Top of an outrunner motor for a drone: it joins magnet ring, shaft and propeller, and turns at up to 6,600 rpm. Heights are from the motor's foot.

The magnet ring is 104 outside, 101 inside, and its top is at 26.5. Up to 22.2 its magnets narrow it to 97. The shaft is 12.04 where it enters this part. It has a 16 mm head that must rest on the top face at 35, where the propeller hub also sits; the hub has clearance for four M4 x 14 screws on a 25 square and is 6 thick there. Below, a wave spring needs a flat ring, at least 18 across, at 22.3.

Keep clear of the windings, which reach 25.5 between radii 34 and 45.5, and of a fixed boss, 33 across, up to 24.5, which is open to 19.5 across in the middle. The windings need air.

Lift is 133 N, peak torque 6 N m. Rain and dust get in. 1,200 a year.

Runout matters most at 6,600 rpm, so the seats for magnet ring and shaft are turned in one chucking, from 6061. Vents and threads are milled afterwards.

A 2 mm disc, from 29.5 to 31.5, clears the windings by 4. In the middle a 46 mm boss rises to 35 and reaches down to 27. Its 8 mm depth takes the full length of the M4 screws that pass the hub. A nose, 18 across, goes on down to 22.3 for the spring. The shaft is pressed into a 12 mm bore, and lift pushes the boss against its head.

A spigot, 100.94 across and 4 deep, centres the magnet ring and leaves a thin bond line. Twelve notches, 16 wide, cut the rim below the disc and leave windows 3 mm high over the ring, through which the spinning bell throws air out. About 435 mm² of spigot remain above its 0.5 mm lead-in. 6 N m at 50.5 mm is 119 N, so the bond sees roughly 0.27 MPa.

The model, in FreeCAD:

```python
"""Rotor bell."""

import FreeCAD as App
import Part
from FreeCAD import Vector

QUADRANTS = ((1, 1), (-1, 1), (-1, -1), (1, -1))
LEAD_IN = 0.5
MOTOR_D, BELL_TOP = 104, 31.5
FLUX_TO = 26.5
FLUX_BORE = 101
BEARING_BORE = 12
BEARING_W = 8
BEARING_Z = 3.5
SPACER_H = 2
BEARING_TOP = BEARING_Z + 2 * BEARING_W + SPACER_H
PRELOAD_GAP = 0.8
BELL_BOSS_D, HUB_Z = 46, 35
BELL_T, BELL_SPIGOT, BELL_RIM_BORE, BELL_NOSE_D, BELL_PAD_Z = 2, 4, 97, 18, 27
BELL_NOSE_Z = BEARING_TOP + PRELOAD_GAP
BELL_VENTS, BELL_VENT_W = 12, 16
BOND = 0.06  # play of a bonded seat
HUB_SCREWS = [(sx * 12.5, sy * 12.5) for sx, sy in QUADRANTS]


def chamfered(*corners):
    """A turned contour (diameter, z); a third number breaks that corner."""
    points = []
    for k, (d, z, *size) in enumerate(corners):
        if not size:
            points.append((d, z))
            continue
        for other in (corners[k - 1], corners[k + 1]):
            way = Vector((other[0] - d) / 2, 0, other[1] - z).normalize() * size[0]
            points.append((d + 2 * way.x, z + way.z))
    return points


def half_section(outside, inside):
    """The face that revolves into a turned piece; both contours start at the lower end and finish at the top."""
    points = [Vector(d / 2, 0, z) for d, z in (*outside, *reversed(inside))]
    return Part.Face(Part.makePolygon(points + points[:1]))


BELL_FROM = FLUX_TO - BELL_SPIGOT
BELL_OUTSIDE = chamfered((FLUX_BORE - BOND - 1, BELL_FROM), (FLUX_BORE - BOND, BELL_FROM + LEAD_IN), (FLUX_BORE - BOND, FLUX_TO),
    (MOTOR_D, FLUX_TO), (MOTOR_D, BELL_TOP, 0.8), (BELL_BOSS_D, BELL_TOP), (BELL_BOSS_D, HUB_Z - LEAD_IN), (BELL_BOSS_D - 1, HUB_Z))
BELL_INSIDE = [(BELL_RIM_BORE, BELL_FROM), (BELL_RIM_BORE, BELL_TOP - BELL_T), (BELL_BOSS_D, BELL_TOP - BELL_T), (BELL_BOSS_D, BELL_PAD_Z),
    (BELL_NOSE_D, BELL_PAD_Z), (BELL_NOSE_D, BELL_NOSE_Z), (BEARING_BORE, BELL_NOSE_Z), (BEARING_BORE, HUB_Z - LEAD_IN),
    (BEARING_BORE + 1, HUB_Z)]

bell = half_section(BELL_OUTSIDE, BELL_INSIDE).revolve(Vector(0, 0, 0), Vector(0, 0, 1), 360)

vent = Part.makeBox(12, BELL_VENT_W, BELL_TOP, Vector(FLUX_BORE / 2 - 12 / 2, -BELL_VENT_W / 2, -BELL_T))
vents = [vent.rotated(Vector(0, 0, 0), Vector(0, 0, 1), k * 360 / BELL_VENTS) for k in range(BELL_VENTS)]
bell = bell.cut(vents)

holes = [Part.makeCylinder(4 / 2, HUB_Z + 1, Vector(x, y, 0)) for x, y in HUB_SCREWS]
bell = bell.cut(holes)

result = bell
Part.show(result)
```
